Needed: 200,000 a year of the piece that closes the gap between a port housing's nose and the front panel, electrically and all round.

Measured in mm from the nose's middle, and back from its mouth:
- The nose is 57.25 x 9.45.
- The panel's cut-out is 58.2 x 10.4, with corners of R0.3 at most. Its inner face lies 2.9 ±0.3 behind the mouth.
- A flat metal frame stands 5.3 behind the mouth. Tabs round its rim reach 1.2 forward, with inner faces 61.8 apart across and 13.9 in height, and inside bends of R0.45.
- Four latch tongues, 5.0 wide at x=±7.125 and ±21.375, move down to 0.75 below the nose.

The panel may be pushed with 150 N at most. Service is at -40 to 85 °C, under constant squeeze.

A one-piece rubber ring leaves no joints in the seal. Silicone suits the temperatures, and nickel-graphite filler makes it conduct.

The ring is 3.0 mm thick, so its free face lies 2.3 mm behind the mouth and the panel squeezes it by 10 to 30%. Taken over the whole face, 30 Shore A gives about 1.1 MPa × 0.3 × 310 mm² = 100 N. By the same sum, 50 Shore A, at about 2.5 MPa, gives 230 N, which is too much.

The bore is 0.2 mm a side under the nose and grips it. The outline, 62.0 x 14.1 mm, is pinched 0.1 mm a side by the tabs, and the R1.0 back edge clears their bends. Rounded front edges leave a crest that bears outside the cut-out.

Four dips, 5.6 mm wide and 0.85 mm deep, clear the tongues. The crest carries on below them, though each leaves a small passage behind the panel.

It is transfer-moulded between two plates, parted behind the crest so that flash stays off the seal.

CAD program (CadQuery, mm):

```python
"""Gasket. Its back face is y = 0 and rests on the frame, 5.3 behind the nose's mouth; its front face is y = -3. x and z run from the nose's middle."""

import cadquery as cq

T = 0.25
BEND_R = 0.3
PORTS, PITCH = 4, 14.25  # SFF-8433
PORT_H = 8.95
HALF = (PORTS * PITCH + T) / 2
PORT_X = [(k - (PORTS - 1) / 2) * PITCH for k in range(PORTS)]
NOSE_W, NOSE_H = 2 * HALF, PORT_H + 2 * T
PLATE_W = 61.8
PLATE_H = 13.9
DIP_W = 5.6
GASKET_DIP_H = 0.85
GASKET_DIP_R = 0.5
GASKET_L, GASKET_R, FRONT_R, BACK_R, BORE_R = 3.0, 3.0, 1.0, 1.0, 0.9
TAPER_L, TAPER_H, TAPER_R = 6.5, 1.6, 10  # the gasket thins toward its corners; its ends lie flat on the frame
NOSE_GRIP, CLAW_GRIP = 0.2, 0.1  # the gasket is drawn free: the nose stretches it and the frame's tabs pinch it

x, z = PLATE_W / 2 + CLAW_GRIP, PLATE_H / 2 + CLAW_GRIP
body = (
    cq.Workplane("XZ")
    .polyline([
        (x - TAPER_L, z), (x, z - TAPER_H), (x, TAPER_H - z), (x - TAPER_L, -z),
        (TAPER_L - x, -z), (-x, TAPER_H - z), (-x, z - TAPER_H), (TAPER_L - x, z),
    ])
    .close()
    .extrude(GASKET_L)
    .edges("|Y and (>Z or <Z)").fillet(TAPER_R)
    .edges("|Y and (>X or <X)").fillet(GASKET_R)
    .faces("<Y").edges().fillet(FRONT_R)
    .faces(">Y").edges().fillet(BACK_R)
)

bore = (
    cq.Workplane("XZ")
    .rect(NOSE_W - 2 * NOSE_GRIP, NOSE_H - 2 * NOSE_GRIP)
    .extrude(GASKET_L)
    .edges("|Y").fillet(BEND_R)
)
dips = (
    cq.Workplane("XZ")
    .pushPoints([(px, -NOSE_H / 2) for px in PORT_X])
    .rect(DIP_W, 2 * GASKET_DIP_H)
    .extrude(GASKET_L)
    .edges("|Y").fillet(GASKET_DIP_R)
)
gasket = (
    cq.Workplane("XZ")
    .rect(2 * PLATE_W, 2 * PLATE_H)
    .extrude(GASKET_L)
    .cut(bore)
    .faces("<Y")
    .edges(cq.selectors.BoxSelector(
        (-NOSE_W / 2, -GASKET_L - 1, -NOSE_H / 2), (NOSE_W / 2, -GASKET_L + 1, NOSE_H / 2)
    ))
    .fillet(BORE_R)
    .intersect(body)
    .cut(dips)
)

result = gasket
```
